This cover closes the top of a cable reel behind its open front, and serves as a shelf. Heights are above the ground, depths from the reel's front, in mm.

Requirements:

- Lie level with the side walls' top at 520, between inner faces at ±235 from the middle.
- Take M4 screws from outside at height 507, at depths 170 and 495.
- Run from depth 125 to the reel's back at 540, where it meets the back panel's upper edge at 474.5.
- Clear the drum, which reaches up to 470.
- Carry a tablet on a foot 200 wide and 93 deep.
- Hold two spring clips on its front, each with an M4 screw, at −112 and +104 from the middle and at height 497. The cable's end is parked in them.
- Rain and wet hands; no sharp edge toward the user.
- 200 a year.

I fold this from a single 1.52 mm sheet of 5052, cut by laser and powder coated. The face stays free of holes, so the tablet stands flat and rain finds no way through it.

All four edges turn down. The side flanges are 24 mm deep and hold pressed-in M4 nuts for the wall screws. Front and back get lips of 45 mm. The back lip ends at 475 mm and closes to within 0.5 mm of the back panel. The front one gives the clips a flat seat, with their 4.5 mm holes 23 mm below the top, near its middle.

The lips also stiffen the sheet across the reel, and turn a rounded bend toward the user's hands. They end 5 mm above the drum's highest point. The front lip's lower edge hangs over the open front, though, where a square laser cut could nick a wet hand. So I have both its corners rounded to 0.5 mm before the sheet is coated.

The model, in CadQuery:

```python
"""Top panel, upside down: z runs down from its top face, and y runs forward from the reel's back."""

import math
import cadquery as cq

SIDES = (1, -1)  # toward +x, then toward -x
CLEAR = {2: 2.4, 2.5: 2.9, 3: 3.4, 4: 4.5, 5: 5.5, 6: 6.6, 8: 9, 10: 10.5}
REEL_HALF = 235
REEL_TOP = 520
REEL_BROW = 125
REEL_DEEP = 540
PANEL_T, FLANGE, FLANGE_HOLE, BROW_LIP = 1.52, 24, 13, 45
PARK_Z = 497
CLIPS = (-112, 104)
PANELS = {
    "top": dict(length=REEL_DEEP - REEL_BROW, lips=(BROW_LIP, BROW_LIP), flange=(4, 411), screws=(45, 370)),
}
CLINCH_HOLE = {3: 4.2, 4: 5.4, 10: 14}


def bend_section(plane, edge, s, height):
    """A flange and its quarter bend of inside radius t; its outside is at edge and faces s (1 or -1)."""
    t, k = PANEL_T, math.sqrt(0.5)
    centre = edge - s * 2 * t
    return (
        plane.moveTo(centre, 0)
        .threePointArc((centre + s * 2 * t * k, 2 * t * (1 - k)), (edge, 2 * t))
        .lineTo(edge, height)
        .lineTo(edge - s * t, height)
        .lineTo(edge - s * t, 2 * t)
        .threePointArc((centre + s * t * k, t * (2 - k)), (centre, t))
        .close()
    )


def tray(name):
    """A panel with its outside on z = 0 and its flanges up, bent at a radius of one thickness."""
    panel, t = PANELS[name], PANEL_T
    (start, end), length, half = panel["lips"], panel["length"], REEL_HALF - 2 * t
    low, high = panel["flange"]
    body = cq.Workplane("XY", origin=(0, length / 2, 0)).box(2 * half, length - 4 * t, t, centered=(True, True, False))
    for s in SIDES:
        side = cq.Workplane("XZ", origin=(0, high, 0))
        body = body.union(bend_section(side, s * REEL_HALF, s, FLANGE).extrude(high - low))
    for lip, edge, s in ((start, 0, -1), (end, length, 1)):
        side = cq.Workplane("YZ", origin=(-half + 0.2, 0, 0))
        body = body.union(bend_section(side, edge, s, lip).extrude(2 * (half - 0.2)))
    screws = (
        cq.Workplane("YZ", origin=(-REEL_HALF, 0, 0))
        .pushPoints([(y, FLANGE_HOLE) for y in panel["screws"]])
        .circle(CLINCH_HOLE[4] / 2)
        .extrude(2 * REEL_HALF)
    )
    return body.cut(screws)


def make_top_panel():
    clips = (
        cq.Workplane("XZ", origin=(0, PANELS["top"]["length"], 0))
        .pushPoints([(x, REEL_TOP - PARK_Z) for x in CLIPS])
        .circle(CLEAR[4] / 2)
        .extrude(2 * PANEL_T)
    )
    panel = tray("top").cut(clips)
    return panel.faces(">Z").faces(">Y").edges("|X").fillet(0.5)  # the front lip's lower edge, where hands reach in


result = make_top_panel()
```
